The dirt bin of a sweeping robot slides out to the rear and is held in by a quarter-turn latch. Design the support that carries this latch on the chassis.

- Datum: the latch's axis and its seating face; "ahead" is toward the robot's front.
- Chassis tube: its rear face is 57.2 mm ahead, from 8 mm below the axis to 22 mm above, with its edges rounded to 4 mm.
- Latch: 22 mm threaded barrel with a nut behind.
- Its cam reaches 45 mm from the axis, lies 18 to 22 mm ahead, and turns from upright to sideways.
- The bin passes over the support; its underside comes down to 22.8 mm above the axis.
- Load: 250 N rearward on the cam, 35 mm above the axis, from the bin's seal and from braking.
- Outdoors; 60 a year.

The cam must swing upright and sideways behind the latch, so the support is a U, open above and below. Its legs are 108 mm apart inside, 54 mm each side of the axis, and the 45 mm cam clears them by 9.

Cut and folded from 4 mm steel, it needs only two bends. The legs end 57.2 mm ahead, on the tube's face, where they are welded. The strip is 40 mm high: its top, 20 mm above the axis, passes under the bin by 2.8 mm, and its legs overlap the tube by 28, of which 22 lie on the flat between its rounded edges.

The weak section is across the 22.3 mm latch hole. Taken as hinged at the bends, the face sees 250 × 112 / 4 = 7 N m over (40 - 22.3) × 4² / 6 = 47 mm³, or about 150 MPa. Mild steel yields at 235. The load's 35 mm offset also twists the face, which is to be tested.

CAD program (CadQuery, mm):

```python
"""Latch bracket. Welded to the rear cross tube, it takes the push of the bin's seal. The latch's face lies on z = 0."""

import cadquery as cq

LATCH_D = 22

PLATE_T = 4
TUBE = 30
REAR_TUBE_Y = 1000
BIN_REBATE = (1050, 206)
CAM_T = 4
LATCH_L = 18
LATCH_BRACKET = (112, 40)
CAM_Z = -LATCH_L - 0.1
LATCH_Y = BIN_REBATE[0] + 0.1 + CAM_T - CAM_Z

(width, height), t, deep = LATCH_BRACKET, PLATE_T, LATCH_Y - REAR_TUBE_Y - TUBE / 2
inside = (
    cq.Workplane("XY", origin=(0, 0, -deep))
    .box(width - t, height, deep - t, centered=(True, True, False))
    .edges("|Y and >Z")
    .fillet(t)
)
bracket = (
    cq.Workplane("XY", origin=(0, 0, -deep))
    .box(width + t, height, deep, centered=(True, True, False))
    .edges("|Y and >Z")
    .fillet(2 * t)
    .cut(inside)
    .faces(">Z")
    .workplane(origin=(0, 0, 0))
    .hole(LATCH_D + 0.3, t)
)

result = bracket
```
